In a robot's wrist this gear turns the drive through 90°. Its mate is a straight mitre gear, module 2.5, 25 teeth. Distances are from the point where the axes cross, in mm.

Outside: 6909 bearings (45 × 68 × 12) at 37–49 and 57–69, held by a 45 mm circlip; lip seal for a 45 mm shaft at 73–80, over which the part is pushed tail first.

Inside runs a second, 20 mm shaft in 6804 bearings (32 outside, 7 wide) at 24–31 and 70–77, with a 20 × 30 × 7 seal at 83–90.

Drive comes from a tube shaft with a spline of module 1, 32 teeth, engaged over 108–120, and a 29 mm pilot ahead of it.

Peak torque is 19 N·m at about 1,600 rpm, in grease. Backlash is set by shims. 200 a year.

Gear, bearing sleeve and coupling become one piece, 96 mm long, since a joint between them would cost length and true running.

At the middle of the 8 mm tooth face the pitch radius is about 28 mm, so 19 N·m presses with some 680 N. Bending is about 100 MPa, but contact pressure on so narrow a face calls for a hard skin. Hence 16MnCr5, case-hardened.

The blank is turned and the spline broached. The teeth taper towards the crossing point, so they are milled one gap at a time with a 2 mm cutter. Each tooth is cut 0.08 mm thin for backlash and growth, as the flanks aren't ground afterwards. Tumbling smooths them, and only the fits are ground.

A 52 mm shoulder takes the front bearing. Behind the seal's land a 7 mm cone drops to 41 mm, which opens the lip. Inside, the spline's run-out is 35 mm across, leaving 3 mm of wall. Then come the 29 mm pilot and the stepped seats for the inner seal and bearings.

CAD program (CadQuery, mm):

```python
"""J5 mitre pinion."""

from math import acos, atan2, cos, degrees, hypot, pi, radians, sin, sqrt, tan
import cadquery as cq

TIGHT = 0.01  # the seat of a bearing's turning ring: k5 on a shaft, M7 in a hub
BACKLASH = 0.05  # off each tooth
QUENCH_GROWTH = 0.00045  # and this much of its pitch diameter, for growth and ovality, since no flank is ground after hardening
LARGE_MITRE = (2.5, 25, 24, 35)  # module, teeth, start and end along the axis, from the cones' apex
MITRE_CUTTER = 2  # the end mill that slots their gaps. The teeth are straight, and no flank is ground after hardening
TUBE_SPLINE = (1, 32, 108, 120)  # in the tail of the pinion, from the cones' apex
CIRCLIP_45 = (42.5, 1.75)  # DIN 471: groove, thickness
MITRE_BEARING = 37  # from the wrist centre
MITRE_SHOULDER = 69
PINION_SHOULDER = 77
J5_PINION_SEAL = 80
J6_PINION_SEAL = 90
RELIEF = 4  # where the broach runs out
TUBE_PILOT = 29  # it leads the long shaft into its spline, and centres it there


def polar(radius, angle, centre=(0, 0)):
    return centre[0] + radius * cos(radians(angle)), centre[1] + radius * sin(radians(angle))


def flank(module, teeth, backlash):
    """One side of a tooth's gap as (radius, angle from the gap's middle): an involute of 20 degrees."""
    pitch = module * teeth / 2
    base = pitch * cos(radians(20))
    involute = lambda angle: tan(angle) - angle
    root, tip = pitch - 1.25 * module, pitch + 1.15 * module
    radii = [root, base, base + 0.42 * (tip - base), tip]
    half = lambda r: pi / 2 / teeth + backlash / 2 / pitch - involute(radians(20)) + involute(acos(min(base / r, 1)))
    return [(r, half(r)) for r in radii]


def spline_spaces(module, teeth):
    """The broach's outline: straight flanks that touch the shaft's involutes on the pitch circle, with a space on +x."""
    half = 90 / teeth
    foot, head = (polar(along * module, half - 20, polar(module * teeth / 2, half)) for along in (-1.2, 1.3))
    return [polar(hypot(u, v), way * degrees(atan2(v, u)) + 360 * k / teeth)
            for k in range(teeth) for way, (u, v) in ((-1, foot), (-1, head), (1, head), (1, foot))]


module, teeth, start, end = LARGE_MITRE
pitch, lift = module * teeth / 2, module / sqrt(2)
spline_module, spline_teeth, spline_start, spline_end = TUBE_SPLINE
bore = spline_module * (spline_teeth - 2) + 0.2
relief = spline_module * (spline_teeth + 3)
groove, thickness = CIRCLIP_45
groove_end = MITRE_SHOULDER + thickness + 0.1

# The turned section as (diameter, z)
section = [
    (32 - TIGHT, start + 0.4), (32 - TIGHT + 0.8, start),
    # from the front face over the tips to the back
    (2 * start * (pitch + lift) / (pitch - lift), start), (2 * (pitch + lift), pitch - lift), (2 * (2 * pitch - end), end),
    (52, end), (52, MITRE_BEARING), (45 + TIGHT, MITRE_BEARING),
    # the circlip's groove
    (45 + TIGHT, MITRE_SHOULDER), (groove, MITRE_SHOULDER), (groove, groove_end), (45 + TIGHT, groove_end),
    (45 + TIGHT, J5_PINION_SEAL), (41, J5_PINION_SEAL + 7), (41, spline_end - 0.6), (41 - 1.2, spline_end),
    # the spline's bore, the broach's run-out and the pilot
    (bore + 4 * spline_module, spline_end), (bore, spline_end - 2 * spline_module), (bore, spline_start),
    (relief, spline_start), (relief, spline_start - RELIEF), (TUBE_PILOT, spline_start - RELIEF), (TUBE_PILOT, J6_PINION_SEAL + 3),
    (25, J6_PINION_SEAL + 3), (25, J6_PINION_SEAL), (30, J6_PINION_SEAL),
    (30, PINION_SHOULDER + 0.4), (30.8, PINION_SHOULDER), (32 - TIGHT, PINION_SHOULDER),
]
mitre = cq.Workplane("XZ").polyline([(d / 2, z) for d, z in section]).close().revolve(360, (0, 0, 0), (0, 1, 0))

broach = (
    cq.Workplane("XY", origin=(0, 0, spline_start))
    .polyline(spline_spaces(spline_module, spline_teeth))
    .close()
    .extrude(spline_end - spline_start)
)
mitre = mitre.cut(broach)

# A gap's flank at the outer end of a straight mitre gear, from the spur gear on its back cone. The gap lies on +x.
cone = module * teeth / sqrt(2)
backlash = round(BACKLASH + QUENCH_GROWTH * module * teeth, 2)
points = [(r * cos(a), r * sin(a)) for r, a in flank(module, teeth * sqrt(2), backlash)]


def gap_wire(size):
    """A gap's outline on the back cone, scaled from the cones' apex."""
    left = [(u * size, v * size) for u, v in points]
    right = [(u, -v) for u, v in left]
    back = cq.Plane(origin=(0, 0, sqrt(2) * cone * size), xDir=(1, 0, -1), normal=(1, 0, 1))
    return (
        cq.Workplane(back)
        .moveTo(*left[0])
        .lineTo(*left[1])
        .threePointArc(left[2], left[3])
        .lineTo(*right[3])
        .threePointArc(right[2], right[1])
        .lineTo(*right[0])
        .close()
        .val()
    )


root_x = points[0][0] / sqrt(2)
root_z = (2 * cone - points[0][0]) / sqrt(2)
x0, z0, x1, z1 = root_x * 0.5, root_z * 0.5, root_x * 0.9, root_z * 0.9
slot = (
    cq.Workplane("XZ")
    .polyline([(x0, z0), (x1, z1), (x1 + 3, z1 - 3), (x0 + 3, z0 - 3)])
    .close()
    .extrude(MITRE_CUTTER / 2, both=True)
)
gap = cq.Workplane(obj=cq.Solid.makeLoft([gap_wire(0.5), gap_wire(1.08)], True)).union(slot).val()
gaps = cq.Workplane("XY").polarArray(0, 180 / teeth, 360, teeth).eachpoint(lambda loc: gap.moved(loc))

result = mitre.cut(gaps, clean=False)
```
